- Hand grip at each end of a robot's handlebar. It also holds the figure's hollow fist on the bar.
- Datum: the handlebar's middle, measured outward along the grip's axis.
- Bar: a front and a back shell. This part is laid in the front one, then the back one closes on it. Their seats, at 88 and 108 mm, will be matched to this part. A 4.9 mm pin from each shell, at 98 mm, reaches to 8 mm from the axis. The bar ends at 113 mm.
- Fist: from 113.5 to 169 mm, with 2 mm walls. Its hole is 23 mm in the inner wall and 24 mm in the outer. The outer wall also has a 3 mm hole, 15.5 mm above the axis. The fist must not turn or slide.
- Nothing may pass 200 mm.
- Load: people lift the robot here, 33 N on each grip, out to its end.
- Indoors; 4,000 a year.

One ABS moulding does both jobs: a hollow shank that passes through the fist into the bar, and a 40 mm cap that shuts the fist in. It is 92 mm long and ends at 176 mm.

The shank tapers from about 23.8 mm under the cap to 22.2 mm at its tip. That is the draft for the tool, and it also suits the fist's two hole sizes, with about 0.25 mm of play in each.

Lifting at the very end gives 33 N x 68 mm at the outer seat. The tube there is 22.6 mm outside and 17.8 mm inside, so the stress is about 3 MPa, low for ABS.

Six ribs under the cap bear on the fist. A small pin beside them enters the fist's 3 mm hole and stops it turning. The 5 mm cross hole for the bar's pins is drilled after moulding, which keeps a slide out of the tool.

The part in FreeCAD (millimetres):

```python
"""Grip, along z from its inner end, which lies 84 from the handlebar's middle; x points up."""

import math
import FreeCAD as App
import Part
from FreeCAD import Vector

WALL = 2.5
RIB_DRAFT, PIN_DRAFT = 0.6, 0.52
RIB = 1.4
BLOWN_WALL = 2
GRIP_D, GRIP_IN, GRIP_OUT = 24, 84, 176
GRIP_DRAFT = 0.54
GRIP_PLAY = 0.25
GRIP_CAP_D, GRIP_CAP = 40, 7
GRIP_RIBS, GRIP_RIB_R = 6, 14.5  # under the cap, they bear on the fist
GRIP_KEY_D, GRIP_KEY_R = 3, 15.5  # a pin under the cap stands in the fist, so that the arm can't swing on the grip
SHOULDER_X = 133
FIST_X1 = GRIP_OUT - GRIP_CAP - SHOULDER_X
GRIP_PIN_X = 98
PIN_D = 5


def tan(angle):
    return math.tan(math.radians(angle))


def peg(x, y, z0, z1, d, draft):
    """A round from z0, where it is d across, up to z1; it widens by the draft."""
    length = z1 - z0
    return Part.makeCone(d / 2, d / 2 + length * tan(draft), length, Vector(x, y, z0))


def rod(start, end, d):
    way = end - start
    return Part.makeCylinder(d / 2, way.Length, start, way)


def rib(x0, x1, y0, y1, tip, root, draft=RIB_DRAFT):
    """A wall that has these sizes at its tip and thickens toward its root."""
    def ring(z, g):
        corners = [(x0 - g, y0 - g), (x1 + g, y0 - g), (x1 + g, y1 + g), (x0 - g, y1 + g)]
        return Part.makePolygon([Vector(x, y, z) for x, y in corners + corners[:1]])

    return Part.makeLoft([ring(tip, 0), ring(root, abs(root - tip) * tan(draft))], True, True)


def key_pin(x, y, skin, root, hole):
    """It stands 4 deep in the fist, through the hole in its outer wall, and has a lead-in."""
    pin = peg(x, y, skin - 3.5, root, hole - 0.2, PIN_DRAFT)
    return pin.fuse(peg(x, y, skin - 4, skin - 3.5, hole - 1.2, 45))


def grip_across(z):
    """The grip's diameter, so far from its inner end."""
    outer_wall = SHOULDER_X + FIST_X1 - BLOWN_WALL / 2 - GRIP_IN
    return GRIP_D - GRIP_PLAY - 2 * (outer_wall - z) * tan(GRIP_DRAFT)


GRIP_LENGTH = GRIP_OUT - GRIP_IN


def grip_moulding():
    """Along z, from its inner end; it passes through the fist into the bar."""
    cap, rim, roof = GRIP_CAP_D / 2, GRIP_LENGTH - GRIP_CAP, GRIP_LENGTH - WALL
    r = lambda z: grip_across(z) / 2

    points = [(0, roof), (r(0) - 2.8, roof), (r(roof) - 2.8, 0), (r(0) - 0.5, 0), (r(1), 1), (r(roof - 0.5), roof - 0.5), (cap - 4, roof - 1.2), (cap - 2.2, rim + 1), (cap - 2.1, rim), (cap, rim)]
    outline = Part.makePolygon([Vector(x, 0, z) for x, z in points])

    edge = Part.BezierCurve()
    edge.setPoles([Vector(cap, 0, rim), Vector(cap - 0.3, 0, GRIP_LENGTH - 0.8), Vector(cap - 5, 0, GRIP_LENGTH - 0.7)])

    # the domed end is level at the axis
    top = Vector(0, 0, GRIP_LENGTH)
    dome_r = ((cap - 5) ** 2 + 0.7 ** 2) / (2 * 0.7)
    half = math.asin((cap - 5) / dome_r) / 2
    middle = Vector(dome_r * math.sin(half), 0, GRIP_LENGTH - dome_r * (1 - math.cos(half)))
    dome = Part.Arc(Vector(cap - 5, 0, GRIP_LENGTH - 0.7), middle, top)

    axis = Part.LineSegment(top, Vector(0, 0, roof))
    profile = Part.Face(Part.Wire(outline.Edges + [edge.toShape(), dome.toShape(), axis.toShape()]))
    body = profile.revolve(Vector(0, 0, 0), Vector(0, 0, 1), 360)

    first_rib = rib(r(rim) - 1, GRIP_RIB_R, -RIB / 2, RIB / 2, rim, roof)
    ribs = [first_rib.rotated(Vector(0, 0, 0), Vector(0, 0, 1), i * 360 / GRIP_RIBS) for i in range(GRIP_RIBS)]
    pin = key_pin(GRIP_KEY_R, 0, rim, roof - 0.5, GRIP_KEY_D)
    return body.fuse(ribs + [pin]).removeSplitter()


grip = grip_moulding()
grip = grip.cut(rod(Vector(0, -GRIP_D, GRIP_PIN_X - GRIP_IN), Vector(0, GRIP_D, GRIP_PIN_X - GRIP_IN), PIN_D))

result = grip
Part.show(result)
```
